- One of four brackets that hold a cable tray behind a gantry's beam.
- The beam is a plate on edge, 34.5 mm thick. Datum: its lower edge, at the front face; x back, z up.
- Beam: M6 threads 14 deep in the lower edge, at x 9 and 26.
- Tray: 193 mm wide, from x 34.5 back, underside at z 5. M5 screws come down through it at x 94.5 and 189.5.
- Work passes below, up to z −40.
- At each outer bracket a foot of the beam stands in front, up to x 0, on a carriage whose top is at z −36.
- Load: about 50 N at the tray's middle, x 131, and 8 m/s² along x; 12 m/s² in an emergency stop, and 80 m/s² if the bumpers stop the gantry from 2 m/s in their 25 mm.
- 160 a year.

The arm hangs under the beam and reaches back, so it costs headroom over the work. I keep it to 15 mm below the beam's edge, out of the 40 available.

It is milled from 6061 flat bar, 20 mm wide and 20 thick. Under the beam it is cut down to 15, and the step that this leaves bears against the beam's rear face. That squares the arm, and lifts the tray by the 5 mm asked for.

It is weakest at the rear screw's counterbore, where 50 N × 105 mm = 5.3 N·m gives about 14 MPa. The arm's front end, at x 1, bears up against the beam, so that M6 screw sees 50 × 130/25 = 260 N at rest. If the bumpers stop the gantry, the 5.1 kg on an arm add 5.1 × 80 = 410 N along x. Taken 30 mm above the beam's edge, and so 37 above the middle of the weakest section, that is 15 N·m more there, or about 55 MPa in all, and 410 × 30/25 = 490 N more on the screw, or 750 N. 6061-T6 yields at 240 MPa or more, and an M6 screw of class 8.8 clamps with about 9 kN, so the arm holds. Both screw heads sink into 7 mm counterbores, so nothing hangs lower than the arm. The M5 threads for the tray go right through. The arm ends at x 210, past the last tray screw but short of the tray's edge.

The part in CadQuery (millimetres):

```python
"""Tray arm. Reaches back from under the beam and carries its tray.

x = 0 is the beam's front face, as in the brief, but z = 0 is the arm's underside, 15 below the beam's lower edge.
"""

import cadquery as cq

CLEARANCE = {3: 3.4, 4: 4.5, 5: 5.5, 6: 6.6, 8: 9, 10: 11, 12: 14}  # ISO 273 medium, but 14 for M12
COUNTERBORE = {3: 6.5, 5: 9.5, 6: 11, 8: 15, 10: 17.5, 12: 20}
BEAM_T = 34.5
TRAY_SCREW_X = (60, 155)
ARM_W, ARM_T, ARM_L, ARM_SCREWS, TRAY_RISE = 20, 15, 210, (9, 26), 5

arm = (
    cq.Workplane("XY", origin=(1, 0, 0))
    .box(ARM_L - 1, ARM_W, ARM_T + TRAY_RISE, centered=(False, True, False))
    .edges("|Z")
    .fillet(2)
)

beam_seat = cq.Workplane("XY", origin=(0, 0, ARM_T)).box(BEAM_T, ARM_W, TRAY_RISE, centered=(False, True, False))
arm = arm.cut(beam_seat)

# M6 clearance holes, counterbored from the underside
arm = (
    arm.faces("<Z")
    .workplane(origin=(0, 0, 0))
    .pushPoints([(x, 0) for x in ARM_SCREWS])
    .cboreHole(CLEARANCE[6], COUNTERBORE[6], 7)
)

# M5 tapped holes for the tray, drawn at the thread's nominal diameter
arm = (
    arm.faces("<Z")
    .workplane(origin=(0, 0, 0))
    .pushPoints([(BEAM_T + x, 0) for x in TRAY_SCREW_X])
    .hole(5)
)

result = arm
```
